This is the rear cross-tube of a rover frame, and it doubles as the control panel. It joins two 50 × 100 × 2 mm side tubes at 45° corners; the frame is 560 mm wide outside.

Positions are from the middle of the rear face, heights from the underside. A charge socket and a main switch, with 22 mm barrels 30 mm deep and 27 mm nuts, sit at ±60 mm, 71 mm up. M8 cable sockets with 10 mm hexagons sit at 170 mm on the left and at 205 mm on both sides, also 71 mm up; they are pushed in from the bay side. Handle posts are held by M6 screws at ±263.5 mm, 25 and 57 mm up, and must lie flat on the face. The deck takes M4 screws from above at ±82 mm, 14 mm from the bay face.

Inside the bay, a tray wall rises to 46 mm. Each rear wheel's leg, welded below, adds up to 105 N m about the tube's length. Rain and mud; 40 a year.

To meet the side tubes at the corners, this is the same 50 × 100 × 2 mm S235 tube, sawn at 45° to 560 mm on its outer face. If it took both drives' 210 N m alone, the shear would be 210,000 / (2 × 48 × 98 × 2) = 11 MPa where the walls are whole. Across a 40 mm hole, 58 mm of the bay wall's 98 mm is left, and the mean shear there is 11 × 98 / 58 = 19 MPa; S235 yields in shear at about 136 MPa. Local bending of the floor above the legs is the thing to test.

The controls and sockets need holes in both upright walls. The outer wall has 22.5 mm holes for the barrels and 8.2 mm holes for the M8 sockets. Opposite them, the bay wall has 40 mm holes, which pass the 27 mm nuts, and 25 mm holes, which pass the small sockets. The lowest edge of the large holes is 51 mm up, so leads enter above the tray wall.

The four post holes are 9 mm, countersunk to 11.4 mm, so that M6 rivet nuts sit flush under the posts. Two 6 mm holes on top take the deck's rivet nuts.

The model, in build123d:

```python
"""Rear tube, seen from behind: X points right, Y into the bay, Z up.

The origin is the middle of the tube, 25 mm in from the rear face and 50 mm above the underside.
FRAME_Z (the underside), CONTROL_Z and POST_BOLTS are heights above the floor; CONTROL_Y and OUTLET_YS count to the left.
"""

from build123d import *

WIDTH = 560
FRAME_Z = 293
TUBE_W, TUBE_H, TUBE_T, TUBE_R = 50, 100, 2, 5
FRAME_MID = FRAME_Z + TUBE_H / 2
CONTROL_Y, CONTROL_Z, CONTROL_HOLE, CONTROL_ACCESS = 60, 364, 22.5, 40  # 22 mm panel controls in the rear face
OUTLET_YS, OUTLET_HOLE, OUTLET_ACCESS = {"video": 170, "radio": -205, "stop": 205}, 8.2, 25  # M8 sockets in the rear face for the handle's cables
RIVET_HOLE = 6
POST_NUT_HOLE = 9
POST_NUT_HEAD = 11.4
WALL_T = 2.5
WALL_Y = WIDTH / 2 - WALL_T
BRACKET_HOLE = 14
DECK_LAP = 22
DECK_EDGE = 8
DECK_PITCH = 164
DECK_XS, DECK_YS = ([(k - (count - 1) / 2) * DECK_PITCH for k in range(count)] for count in (6, 2))
POST_Y = WALL_Y - BRACKET_HOLE
POST_BOLTS = (318, 350)


def tube_section(plane, w, h, wall, r):
    with BuildSketch(plane) as section:
        RectangleRounded(w, h, r)
        RectangleRounded(w - 2 * wall, h - 2 * wall, r - wall, mode=Mode.SUBTRACT)
    return section.sketch


def rounds(places, d, z0, z1, mode=Mode.SUBTRACT):
    """Holes, or with Mode.ADD bosses, along Z from z0 to z1."""
    with Locations(*[(x, y, (z0 + z1) / 2) for x, y in places]):
        Cylinder(d / 2, abs(z1 - z0), mode=mode)


def cross_holes(places, d, y0, y1):
    """Holes along Y from y0 to y1, at places (x, z)."""
    with Locations(*[(x, (y0 + y1) / 2, z) for x, z in places]):
        Cylinder(d / 2, abs(y1 - y0), rotation=(90, 0, 0), mode=Mode.SUBTRACT)


def mitred_tube(length):
    """A side of the frame along X, with its outer face toward -Y."""
    with BuildPart() as tube:
        extrude(tube_section(Plane.YZ, TUBE_W, TUBE_H, TUBE_T, TUBE_R), length / 2 + 1, both=True)
        for s in (1, -1):
            split(bisect_by=Plane((s * (length - TUBE_W) / 2, 0, 0), z_dir=(-s, -1, 0)))
    return tube.part


DECK_NUT_Y = TUBE_W / 2 - DECK_LAP + DECK_EDGE
END_TUBE_NUTS = [(y, DECK_NUT_Y) for y in DECK_YS]
CONTROL_HOLES, OUTLET_HOLES = ([(-y, CONTROL_Z - FRAME_MID) for y in ys] for ys in ((-CONTROL_Y, CONTROL_Y), OUTLET_YS.values()))
POST_NUT_HOLES = [(s * POST_Y, z - FRAME_MID) for s in (1, -1) for z in POST_BOLTS]

with BuildPart() as tube:
    add(mitred_tube(WIDTH))
    rounds(END_TUBE_NUTS, RIVET_HOLE, 0, TUBE_H)
    cross_holes(CONTROL_HOLES, CONTROL_HOLE, -TUBE_W, 0)
    cross_holes(CONTROL_HOLES, CONTROL_ACCESS, 0, TUBE_W)
    cross_holes(OUTLET_HOLES, OUTLET_HOLE, -TUBE_W, 0)
    cross_holes(OUTLET_HOLES, OUTLET_ACCESS, 0, TUBE_W)
    with Locations(Plane.XZ.offset(TUBE_W / 2)), Locations(*POST_NUT_HOLES):
        CounterSinkHole(POST_NUT_HOLE / 2, POST_NUT_HEAD / 2, 2 * TUBE_T, 90)

result = tube.part
```
